A belt's front idler needs a fixed axle that can be moved to tension the belt. Datum: the outer face of the 10 mm side plate that holds it.

The plate has a level slot, 12.2 wide and 52 long. An M4 screw lies along the slot, 5 mm inside the datum, and pulls the axle forward. An M10 lock nut on a 2 mm washer goes on behind the plate, with 20 mm of room beyond the washer. The idler turns on two 6000 bearings (10 x 26 x 8): their inner rings start 25 mm out, are held 8 mm apart by a sleeve, and end 49 out. A 3 mm washer and an M6 x 12 screw clamp them from outside. The idler's inner face is 17 out. The belt pulls with up to 400 N, 37 mm out. It gets wet, and it must not turn while the nut is tightened. 40 a year.

Bending decides the outside, the slot decides the inside. It is turned from 303 stainless, which stands the washing and cuts well, and then gets two milled flats.

The 16 mm shank is flattened to 12.1 mm, so it slides in the slot and can't turn against its nut. An M4 hole across it takes the tension screw.

Against the plate stands a collar 38 mm across. It bridges the slot and gives the clamped joint a lever of about 17.5 mm: 400 N x 37 mm asks some 850 N from the M10 nut, far below what it gives. The collar ends 16 mm out, 1 mm short of the idler.

Then the axle narrows to a 14 mm shoulder at 25 mm, which touches only the bearing's inner ring, and a 10 mm journal. At the shoulder, 400 x 12 N mm gives 49 MPa. The journal ends at 48.6 mm, 0.4 short of the bearing, so that the end washer clamps the rings and not the axle.

CAD program (CadQuery, mm):

```python
"""Front axle."""

import cadquery as cq

SIDES = (-1, 1)
TRACK_X = 204
WHEEL_W = 40
WHEEL_X = TRACK_X - WHEEL_W / 2
WHEEL_BEARING = (10, 26, 8)  # ISO 15: 6000
WHEEL_SEATS = (8, 24)
AXLE_D = 20
FRONT_AXLE_D = 38
AXLE_THREAD = 26
FRONT_SHANK_D, FRONT_FLATS = 16, 12.1  # the front axle's flats run in the slot, and hold it against its nut
PLATE_X = 157
PLATE_T = 10
JOURNAL_R = (WHEEL_BEARING[0] - 0.01) / 2
AXLE_SHOULDER = WHEEL_X + WHEEL_SEATS[0] - PLATE_X - PLATE_T
AXLE_END = AXLE_SHOULDER + WHEEL_SEATS[1] - WHEEL_SEATS[0] + WHEEL_BEARING[2] - 0.4
TAP_M, TAP_PITCH, TAP_DEPTH = 6, 1, 10.5  # thread, its pitch, length of thread


def axle_profile(body_d, shank_d):
    """The (radius, z) corners of the turned outside, with z rising."""
    shank, journal, body, step = shank_d / 2 - 0.02, JOURNAL_R, body_d / 2, WHEEL_X - PLATE_X - PLATE_T - 1
    return [
        (4, -AXLE_THREAD), (5, 1 - AXLE_THREAD), (5, -PLATE_T - 2), (4, -PLATE_T - 2), (4, 1 - PLATE_T),
        (shank - 0.5, 1 - PLATE_T), (shank, 1.5 - PLATE_T), (shank, 0),
        (body - 0.3, 0), (body, 0.3), (body, step - 0.5), (body - 0.5, step), (AXLE_D / 2, step),
        (AXLE_D / 2, AXLE_SHOULDER - 4), (7, AXLE_SHOULDER - 1), (7, AXLE_SHOULDER),
        (journal, AXLE_SHOULDER), (journal, AXLE_END - 0.5), (journal - 0.5, AXLE_END),
    ]


# blind thread, with the tap drill's hole under it
core = (TAP_M - TAP_PITCH) / 2
deep = round(TAP_DEPTH + 1.5 * TAP_PITCH + 0.3, 1)
tapped = (
    cq.Workplane("XZ", origin=(0, 0, AXLE_END))
    .polyline([
        (0, 1), (TAP_M / 2, 1), (TAP_M / 2, -TAP_DEPTH), (core, -TAP_DEPTH),
        (core, -deep), (0, -deep - 0.6 * core),
    ])
    .close()
    .revolve(360, (0, 0), (0, 1))
)

flats = (
    cq.Workplane("XY", origin=(0, 0, -PLATE_T / 2))
    .pushPoints([(s * (FRONT_FLATS + FRONT_SHANK_D) / 2, 0) for s in SIDES])
    .box(FRONT_SHANK_D, FRONT_SHANK_D, PLATE_T)
)

# M4 for the tension screw
screw_hole = (
    cq.Workplane("XZ", origin=(0, 0, -PLATE_T / 2))
    .circle(2)
    .extrude((FRONT_SHANK_D + 1) / 2, both=True)
)

axle = (
    cq.Workplane("XZ")
    .polyline([(0, -AXLE_THREAD), *axle_profile(FRONT_AXLE_D, FRONT_SHANK_D), (0, AXLE_END)])
    .close()
    .revolve(360, (0, 0), (0, 1))
    .cut(tapped)
    .cut(flats)
    .cut(screw_hole)
)

result = axle
```
